Blown sand would wear out the open drive chain of a desert vehicle within weeks. The chain runs between two flat plates that already close it at both sides; the rim is open. Design one half of a rim that closes it.

Datum: the large sprocket's axis, x toward the small one.
- Plates: 45 mm apart.
- Chain: outer radius 50 mm round the large sprocket and 27 mm round the small one, at x = 177. The small one shifts 3 mm each way for tensioning.
- Round spacers, 12 mm thick, join the plates at (20, ±60) and (127, ±46).
- The rim must come off with hand tools while wheel and motor stay in place.
- No load but knocks, stones and chain grease.
- 40 halves a year.

The rim splits along the line through both sprocket axes, so each half comes off sideways past the spacers. At 40 a year a mould is not worthwhile. Sintered nylon gives curved wall, saddles and ears in one piece, and stands grease and knocks.

The wall is 2.5 mm thick. Inside it leaves 57.5 - 50 = 7.5 mm round the large sprocket, and 37.5 - 27 - 3 = 7.5 mm round the small one at the end of its shift.

Two saddles with 0.25 mm of play sit on the spacers and locate the half, so it needs no screws into the plates. An ear at each end, 5 mm thick, takes one M4 screw to clamp the halves together.

The half is 44.4 mm wide. The 0.3 mm left at each plate lets it slide in. Left open, it would keep coarse sand out, but not dust, nor blown sand, whose grains are mostly 0.1 to 0.3 mm. So once the halves are clamped, a bead of neutral-cure silicone sealant, about 6 mm wide, closes the gap at each plate from outside, all the way round, and the seam between the halves at each end. Rim and plate edges lie flush, so the bead grips both; they are wiped free of grease first. A knife cuts it when the rim has to come off, and a new bead is laid when the rim goes back.

The part in build123d (millimetres):

```python
"""Chain case. One half, which sits on two spacers. The halves come off for the chain and for the gearmotor's bolts."""

import math
from build123d import *

CLEAR = {3: 3.4, 4: 4.5, 5: 5.5, 6: 6.6, 8: 9, 10: 11, 12: 12.5}  # holes for screws
CHEEK_GAP = 45
CHAIN_SPAN = 177.1
POST_D = 12
CASE_POSTS = [(20, -60), (CHAIN_SPAN - 50, -46), (CHAIN_SPAN - 50, 46), (20, 60)]
X, Y, Z = Vector(1, 0, 0), Vector(0, 1, 0), Vector(0, 0, 1)
UP = (Align.CENTER, Align.CENTER, Align.MIN)


def sin(degrees):
    return math.sin(math.radians(degrees))


def cos(degrees):
    return math.cos(math.radians(degrees))


def facing_up(face):
    return face if face.normal_at().Z > 0 else -face


def hull(*circles):
    """The face inside a belt that runs anticlockwise round circles (x, y, radius)."""
    def rim(circle, heading):
        return Vector(circle[0] + circle[2] * sin(heading), circle[1] - circle[2] * cos(heading))

    pairs, edges = list(zip(circles, circles[1:] + circles[:1])), []
    headings = [math.degrees(math.atan2(b[1] - a[1], b[0] - a[0]) + math.asin((a[2] - b[2]) / math.dist(a[:2], b[:2]))) for a, b in pairs]
    for k, (a, b) in enumerate(pairs):
        middle = headings[k - 1] + (headings[k] - headings[k - 1]) % 360 / 2
        edges += [Edge.make_three_point_arc(rim(a, headings[k - 1]), rim(a, middle), rim(a, headings[k])), Edge.make_line(rim(a, headings[k]), rim(b, headings[k]))]
    return facing_up(Face(Wire(edges)))


def at(point, z=Z, x=None):
    """A place whose z axis, and x axis if it matters, point as given."""
    z = Vector(z).normalized()
    if x is None:
        x = X if abs(z.X) < 1e-6 else Y.cross(z)
    return Location(Plane(origin=Vector(point), x_dir=x, z_dir=z))


def case_outline(less=0):
    posts = [(*p, 11 - less) for p in CASE_POSTS]
    return hull((0, 0, 60 - less), *posts[:2], (CHAIN_SPAN, 0, 40 - less), *posts[2:])


CASE_EARS, CASE_EAR = (-67, CHAIN_SPAN + 47), 5

with BuildPart() as case:
    with BuildSketch():
        add(case_outline())
        add(case_outline(2.5), mode=Mode.SUBTRACT)
        with Locations(*CASE_POSTS[2:]):
            Rectangle(POST_D + 4, 8, align=(Align.CENTER, Align.MIN))
            Rectangle(POST_D, 9.5, align=(Align.CENTER, Align.MIN))
            Circle(POST_D / 2 + 0.25, mode=Mode.SUBTRACT)
    extrude(amount=CHEEK_GAP / 2 - 0.3, both=True)  # once fitted, silicone sealant closes the gap at each plate
    with Locations(*[at((x, 0, 0), Y) for x in CASE_EARS]):
        Box(16, 16, CASE_EAR, align=UP)
        Hole(CLEAR[4] / 2, CASE_EAR)
    split(bisect_by=Plane.XZ, keep=Keep.BOTTOM)

result = case.part
```
